- Job: close the right side of a driverless forklift's body and carry its door, stop button and sounder.
- Datum: distances run back from the load axle, heights up from the floor.
- Floor plate: top at height 90. Front wall: at 583.
- Plastic covers meet the rear and top edge along these corners (back, height, radius): 1229, 363; 1172, 580, R700; 1302, 935, R250; 1262, 1118, R135; 900, 1106, R2400; 583, 1036.
- Lift-off door: 270 x 666 mm, corners R8, centred at 860, standing at height 250.
- Stop button, 22 mm: at 1205, 990. M6 cover screw: at 603, 1016.
- Sounder behind the wall: centre 1156, 889; two M4 screws from inside, on a diagonal, 41 mm off centre both ways.
- Lifting eye, 46 x 20 mm at its foot, on the outer face at 1100, from height 1033 up: 16 kN pull.
- Behind the eye, welded to the inner face: the 20 mm post shelf, at height 1090 to 1110, and under it a 20 mm backing plate, from 1040 to 1135 and from height 1010 up.
- Indoors. 200 a year.

One flat sheet can carry all these interfaces, so I cut it by laser from 6 mm S235, with no bends. The laser follows the curved cover line at no extra cost.

The eye decides whether 6 mm is enough. Its 16 kN enters along two weld lines about 75 mm long: 16,000 / (2 x 75 x 6) = 18 MPa in shear. But the eye's middle stands 13 mm outside the sheet's, and that lever would bend 6 mm alone far past its yield of 235 MPa: 16,000 x 13 / (46 x 6² / 6) = 754 MPa. So the shelf and the backing plate must take the bending. The plate is 95 mm wide, and its middle lies 26 mm from the eye's: 16,000 x 26 / (95 x 20² / 6) = 66 MPa. With both welded in behind the eye, 6 mm is enough; without them, the truck must not be lifted by it.

The door opening is 272 x 667 mm. That leaves 1 mm at each side and above, while the door stands on the lower edge. The corners have the door's own R8.

The stop button gets a 22.3 mm hole and the cover screw 6.6 mm. The sheet is thick enough to take the sounder's two M4 threads directly, so no nuts are needed. Sound leaves through a 9 mm hole and six curved slots, 7 mm wide, in two rings. The upper front corner is rounded to R16.

CAD program (build123d, mm):

```python
"""Right wall, drawn lying flat. The truck's y (forward from the load axle, so negative toward the back) runs along x here, and its z (up from the floor) along y. The outer face is at z = 6."""

import math
from build123d import *

WALL_T = 6
FLOOR_Z = 70
FLOOR_T = 20
DECK_Z = FLOOR_Z + FLOOR_T
FRONT_Y = -583
WALL_EDGE = [(-1229, 363), (-1172, 580, 700), (-1302, 935, 250), (-1262, 1118, 135), (-900, 1106, 2400), (FRONT_Y, 1036)]  # y, z, radius
DOOR_Y = -860
DOOR_Z = 250
DOOR_W = 272
DOOR_H = 667
STOP_AT, GRILLE_AT, COVER_SCREW_AT = (-1205, 990), (-1156, 889), (-603, 1016)  # y, z
GRILLE_SCREWS = [(GRILLE_AT[0] + s * 41, GRILLE_AT[1] - s * 41) for s in (1, -1)]
CHARGE_AT = (-1115, 600)
CHARGE_SCREWS = [(CHARGE_AT[0] + a, CHARGE_AT[1] + b) for a in (-40, 40) for b in (-65, 65)]
CLEAR = {3: 3.4, 4: 4.5, 5: 5.5, 6: 6.6, 8: 9, 10: 11, 12: 13.5, 16: 17.5, 20: 22}
SIDES = (1, -1)
CUT = Mode.SUBTRACT


def sin(a):
    return math.sin(math.radians(a))


def cos(a):
    return math.cos(math.radians(a))


def tan(a):
    return sin(a) / cos(a)


def bend_at(before, corner, after, radius):
    """Start, middle and end of the arc that rounds a corner."""
    a, b = (before - corner).normalized(), (after - corner).normalized()
    half = a.get_angle(b) / 2
    return corner + a * (radius / tan(half)), corner + (a + b).normalized() * (radius / sin(half) - radius), corner + b * (radius / tan(half))


def rounded(points, radii, closed):
    """Lines through the points, with an arc at each that has a radius."""
    stops = [bend_at(points[k - 1], p, points[(k + 1) % len(points)], r) if r else (p,) for k, (p, r) in enumerate(zip(points, radii))]
    edges = []
    for here, there in zip(stops, stops[1:] + [stops[0] if closed else None]):
        if len(here) == 3:
            edges.append(Edge.make_three_point_arc(*here))
        if there and (there[0] - here[-1]).length > 1e-6:
            edges.append(Edge.make_line(here[-1], there[0]))
    return Wire(edges)


def outline(corners, mode=Mode.ADD):
    """Sketches a polygon of (x, y) or (x, y, corner radius)."""
    add(Face(rounded([Vector(*c[:2]) for c in corners], [c[2] if len(c) > 2 else 0 for c in corners], True)), mode=mode)


def panel(x0, x1, y0, y1, radius=0, mode=Mode.ADD):
    outline([(x0, y0, radius), (x1, y0, radius), (x1, y1, radius), (x0, y1, radius)], mode)


def holes(d, points, mode=CUT):
    with Locations(*points):
        Circle(d / 2, mode=mode)


charging = False

with BuildPart() as part:
    with BuildSketch():
        outline([(WALL_EDGE[0][0], DECK_Z), *WALL_EDGE[:-1], (*WALL_EDGE[-1], 16), (FRONT_Y, DECK_Z)])
        panel(DOOR_Y - DOOR_W / 2, DOOR_Y + DOOR_W / 2, DOOR_Z, DOOR_Z + DOOR_H, 8, CUT)
        holes(22.3, [STOP_AT])
        holes(CLEAR[6], [COVER_SCREW_AT])
        holes(9, [GRILLE_AT])
        holes(4, GRILLE_SCREWS)
        for radius, count, first in ((22, 2, 20), (38, 4, 14)):
            for k in range(count):
                turns = [360 * k / count + a for a in (first, 180 / count, 360 / count - first)]
                SlotArc(Edge.make_three_point_arc(*[(GRILLE_AT[0] + radius * cos(a), GRILLE_AT[1] + radius * sin(a)) for a in turns]), 7, mode=CUT)
        if charging:
            holes(6, CHARGE_SCREWS)
            holes(30, [(CHARGE_AT[0], CHARGE_AT[1] + s * 32) for s in SIDES])
            holes(14, [CHARGE_AT])
    extrude(amount=WALL_T)

result = part.part
```
